The cabin door of our multicopter is propped open by telescopic stays. The front stay's lower end needs an anchor inside the cabin skin.

Datum: the axis of the stay's pin. The stay ends in an eye 12 mm wide and 14 mm across, on an M6 screw with a lock nut. The screw is 30 mm long, and its nut needs 7 mm. As the door moves, the stay swings about the pin in the plane square to it. The skin is 4.5 mm formed ABS, curved both ways. Its inner face lies 37.5 mm from the middle of the pin, whose axis slopes about 15 degrees to it, and its exact shape is on the lines drawing. The skin ends at the door's sill, 17 mm higher than the pin. No screws may show outside.

The stay is rated at 400 N, and that force can come from any side in its plane. The cabin is dry. Ten a year.

With no screws through the skin, the anchor has to be bonded, so its foot must match a doubly curved face. Printed PA12 gives that shape directly, and ten a year would not repay a mould.

The worst pull is 400 N sideways at 37.5 mm from the bond, or 15 N m. I let the body widen toward the skin, to about 46 x 22.5 mm. Even if the bond held only there, its edge would see 15,000 / 7,900 = 1.9 MPa.

The skin itself is too weak for a foot of only that size. It stops at the sill about 10 mm above, so nearly all of the 15 N m would bend the skin below. Even spread over 60 mm, that is 15,000 / (60 x 4.5² / 6) = 74 MPa, and ABS yields at about 40. So the foot runs 200 mm along the sill, 10 mm thick, which brings the skin down to 15,000 / (200 x 4.5² / 6) = 22 MPa. It follows the sill and not the sloping pin, with its top about 5 mm below the skin's edge, so that it stays out of the doorway.

Two 5 mm cheeks hold the pin, with a 12.5 mm slot between them for the 12 mm eye. The screw bears on them at 400 / (2 x 5 x 6) = 6.7 MPa. The slot is open at both ends so that the stay can swing. At 22.5 mm overall, the cheeks leave 7.5 mm of the screw for its nut. The hole is 6.3 mm, and the tip is rounded.

The part in build123d (millimetres):

```python
"""Front shell clevis. It is bonded inside the cabin skin.

The origin is the aircraft's, with the nose at -x and z up. The stay's pin is at `pin`, whose x runs along the pin's axis and whose z points into the cabin.
"""

import math
from bisect import bisect
from functools import cache
from build123d import *

ON_BASE = (Align.CENTER, Align.CENTER, Align.MIN)
BOND = 0.2  # glue line, or paint gap between lapped skins


def outline(corners, grow=0):
    """A face through corners (u, v) or (u, v, radius), listed anticlockwise, grown all round."""
    points, arcs = [Vector(c[0], c[1]) for c in corners], []
    for k, corner in enumerate(corners):
        come, go = (points[k] - points[k - 1]).normalized(), (points[(k + 1) % len(points)] - points[k]).normalized()
        turn = math.atan2(come.cross(go).Z, come.dot(go))
        out = Vector(come.Y + go.Y, -come.X - go.X).normalized()
        tip = points[k] + out * (grow / math.cos(turn / 2))
        radius = max(corner[2] + grow * math.copysign(1, turn), 0) if any(corner[2:]) else 0
        leg, sag = radius * abs(math.tan(turn / 2)), math.copysign(radius / math.cos(turn / 2) - radius, turn)
        arcs.append((tip - come * leg, tip - out * sag, tip + go * leg))
    edges = []
    for before, arc in zip([arcs[-1], *arcs], arcs):
        if (arc[0] - before[2]).length > 1e-6:
            edges.append(Edge.make_line(before[2], arc[0]))
        if (arc[0] - arc[2]).length > 1e-6:
            edges.append(Edge.make_three_point_arc(*arc))
    return Face(Wire(edges))


SKIN = [(-1880, 0, 552, 552, 552), (-1850, 62, 495, 638, 552), (-1700, 162, 414, 824, 554), (-1400, 276, 342, 1064, 592), (-900, 370, 297, 1306, 735),
        (-450, 402, 308, 1420, 835), (0, 405, 374, 1444, 895), (450, 368, 470, 1408, 935), (800, 284, 622, 1318, 975), (1165, 145, 868, 1188, 1028)]
NOSE_X = SKIN[0][0]
FULLNESS = 0.03  # how far the sections stand outside an ellipse at their shoulders
SHELL_WALL, PANEL_WALL = 4.5, 3
HINGES_AT = [(-536, 1224), (-171, 1325)]
HINGE_OFF = 22


def fair(knots, values):
    """A natural cubic spline through the values."""
    n, h = len(knots), [b - a for a, b in zip(knots, knots[1:])]
    bend = [0.0] * n
    for _ in range(60):
        for i in range(1, n - 1):
            turn = (values[i + 1] - values[i]) / h[i] - (values[i] - values[i - 1]) / h[i - 1]
            bend[i] = (6 * turn - h[i - 1] * bend[i - 1] - h[i] * bend[i + 1]) / (2 * (h[i - 1] + h[i]))

    def curve(s):
        i = min(max(bisect(knots, s) - 1, 0), n - 2)
        b = (s - knots[i]) / h[i]
        a = 1 - b
        return a * values[i] + b * values[i + 1] + ((a ** 3 - a) * bend[i] + (b ** 3 - b) * bend[i + 1]) * h[i] ** 2 / 6
    return curve


SKIN_LINES = [fair([math.sqrt(row[0] - NOSE_X) for row in SKIN], [row[k] for row in SKIN]) for k in range(1, 5)]


def skin(s, t):
    """A point of the skin. s: the root of the distance from the nose; t: radians from the keel toward the right side."""
    half, keel, crown, waist = (line(s) for line in SKIN_LINES)
    full, rise, middle = 1 + FULLNESS * math.sin(2 * t) ** 2, -math.cos(t), (crown + keel) / 2
    return Vector(NOSE_X + s * s, half * full * math.sin(t), middle + (crown - middle) * full * rise + (waist - middle) * (1 - rise * rise))


def under(x, t, depth):
    """The point at station x that lies depth under the skin, and the outward normal there."""
    s = math.sqrt(max(x - NOSE_X - depth, 0.1))
    for _ in range(7):
        out = (skin(s, t + 0.001) - skin(s, t - 0.001)).cross(skin(s + 0.01, t) - skin(s - 0.01, t)).normalized()
        point = skin(s, t) - out * depth
        s += (x - point.X) / (2 * s)
    return Vector(x, point.Y, point.Z), out


@cache
def seat_on(x, z, side):
    """The place where the skin passes x, z on one side; its z points outward."""
    low, high, s = 0, math.pi, math.sqrt(x - NOSE_X)
    for _ in range(24):
        low, high = ((low + high) / 2, high) if skin(s, (low + high) / 2).Z < z else (low, (low + high) / 2)
    point, out = under(x, side * low, 0)
    return Plane(point, x_dir=Vector(1, 0, 0) - out * out.X, z_dir=out).location


def stations(depth):
    """Where the skin is lofted through: closer together toward the nose."""
    return [NOSE_X + depth + (0.5 + 1.2 * i) ** 2 for i in range(48)]


def ring_at(x, depth, side=0):
    """The section of the skin at x. It starts away from the side that is wanted."""
    return Wire([Edge.make_spline([under(x, math.pi * (k / 16 - side / 2), depth)[0] for k in range(32)], periodic=True, parameters=list(range(33)))])


@cache
def hull(depth, side=0):
    """The solid whose face lies depth under the skin."""
    return Solid.make_loft([ring_at(x, depth, side) for x in stations(depth)])


def side_cut(view, y0=-500, y1=500):
    """A side view drawn out across the cabin."""
    return Solid.extrude(Plane.XZ.offset(-y0) * view, (0, y1 - y0, 0))


STAYS = [(-1130, 790, 476), (135, 1130, 600)]
STAY_DEEP = (42, 26)
STAY_D = 12
CLEVIS_W = 22.5
FOOT = [(-1137, 455, 10), (-937, 455, 10), (-937, 500, 10), (-1137, 511, 10)]  # seen from the side, just under the sill: x, z, corner radius
FOOT_T = 10


def hinge_places():
    """x runs along the door's axis, y toward the door, z outward."""
    seats = [Plane(seat_on(x, z, 1)) for x, z in HINGES_AT]
    points = [seat.origin + seat.z_dir * HINGE_OFF for seat in seats]
    axis = (points[1] - points[0]).normalized()
    out = seats[0].z_dir + seats[1].z_dir
    return [Plane(point, x_dir=axis, z_dir=out - axis * out.dot(axis)).location for point in points]


def stay_pins(k):
    """A stay's pins on the shell and on the pane, in one plane across the door's axis; x runs along that axis, z into the cabin."""
    (x, z, foot_z), along = STAYS[k], Plane(hinge_places()[0]).x_dir

    def pin(x, z, depth):
        seat = Plane(seat_on(x, z, 1))
        return Plane(seat.origin - seat.z_dir * depth, x_dir=along, z_dir=along * seat.z_dir.dot(along) - seat.z_dir)
    head = pin(x, z, STAY_DEEP[1])
    for _ in range(8):
        foot = pin(x, foot_z, STAY_DEEP[0])
        x += (head.origin - foot.origin).dot(along)
    return foot.location, head.location


k = 0
on_door = False

with BuildPart() as clevis:
    pin = stay_pins(k)[on_door]
    extrude(pin * (Plane.YZ * outline([(-30, -60), (30, -60), (9, 10, 9), (-9, 10, 9)])), CLEVIS_W / 2, both=True)
    with Locations(pin * Pos(0, 0, 16 - STAY_DEEP[on_door])):
        Box(STAY_D + 0.5, 80, 50, align=ON_BASE, mode=Mode.SUBTRACT)
    with Locations(pin * Rot(0, 90, 0)):
        Hole(3.15)
    add(side_cut(outline(FOOT), 200) - hull(SHELL_WALL + BOND / 2 + FOOT_T, 1))  # the long foot spreads the stay's pull over the skin
    add(hull((PANEL_WALL if on_door else SHELL_WALL) + BOND / 2, 1), mode=Mode.INTERSECT)

result = clevis.part
```
